Each front wheel of a walk-behind planter sits on an arm that can be set at different angles for higher ridges. Along the arm from its pivot axis: a 38 mm boss at 0, to which the arm must be fixed; a 12 mm sleeve at 70 mm for the bolt that locks the angle; and a 20 mm stub axle at 295.5 mm, also fixed to it. All three run crosswise. The wheel carries 0.3 kN, its middle 62 mm outside the arm's, and shocks may triple that. The lock plate stands 2 mm off the arm's outer face, 14.5 mm from the arm's middle. We build 600 a year, for mud and stones.

The wheel stands to one side, so the arm is twisted as well as bent, and a closed section suits that best. I saw it from 25 x 40 x 3 mm S235 tube, set on edge.

The end at the pivot is coped with a 38.3 mm cutter, so the tube sits half round the boss and can be welded there. A 20.2 mm cross hole takes the stub axle through both walls, and the tube runs on 20 mm past it to leave metal round the hole. The 12.2 mm hole at 70 mm takes the sleeve that keeps the lock bolt from crushing the tube.

The lock bolt is the worst place for bending: 300 x 225 = 68 N m over 3,070 mm³, with the tube's round corners and the hole allowed for, gives 22 MPa, and 66 MPa with triple load. Paint covers the outside after welding but doesn't reach the inside, and an open front end would let mud and water in to bare steel. So a 21 x 36 x 3 mm plate goes over that end, welded all round. It laps the 19 x 34 mm opening by 1 mm on each side and leaves 2 mm of the tube's wall for the weld; its corners are rounded to 4 mm to keep that 2 mm at the tube's round corners too. The welds at the boss, the sleeve and the stub axle must also run all round, or water gets in there. Those at the sleeve are then ground flush, for the lock bolt to clamp on, and the one at the boss stays under 2 mm high on the outer face, to clear the lock plate.

The part in OpenSCAD (millimetres):

```openscad
// Front arm.

$fn = 96;
eps = 0.01;

FRONT_TYRE = [336, 74, 202, 28, 16];
FRONT_BAR = [575, 150];
FRONT_AXLE = [870, FRONT_TYRE[0] / 2];
FRONT_ARM = [25, 40, 3];
SECTOR = [70, 8];
SLEEVE_D = 12;

long = norm(FRONT_AXLE - FRONT_BAR);

// A centred rectangle with rounded corners.
module oblong(w, h, r) {
    offset(r = r) square([w - 2 * r, h - 2 * r], center = true);
}

// A hole along x, right through the arm at height z.
module hole(d, z) {
    translate([-20, 0, z]) rotate([90, 0, 90]) cylinder(d = d, h = 40);
}

module front_arm() {
    w = FRONT_ARM[0];
    h = FRONT_ARM[1];
    wall = FRONT_ARM[2];
    difference() {
        union() {
            linear_extrude(long + 20) oblong(w, h, 2 * wall);
            // a plate, welded on all round, keeps mud and water out
            translate([0, 0, long + 20 - eps]) linear_extrude(3 + eps) oblong(21, 36, 4);
        }
        // the hollow of the tube, up to the plate
        translate([0, 0, -eps])
            linear_extrude(long + 20 + eps) oblong(w - 2 * wall, h - 2 * wall, wall);
        hole(38.3, 0);
        hole(20.2, long);
        hole(SLEEVE_D + 0.2, SECTOR[0]);
    }
}

front_arm();
```
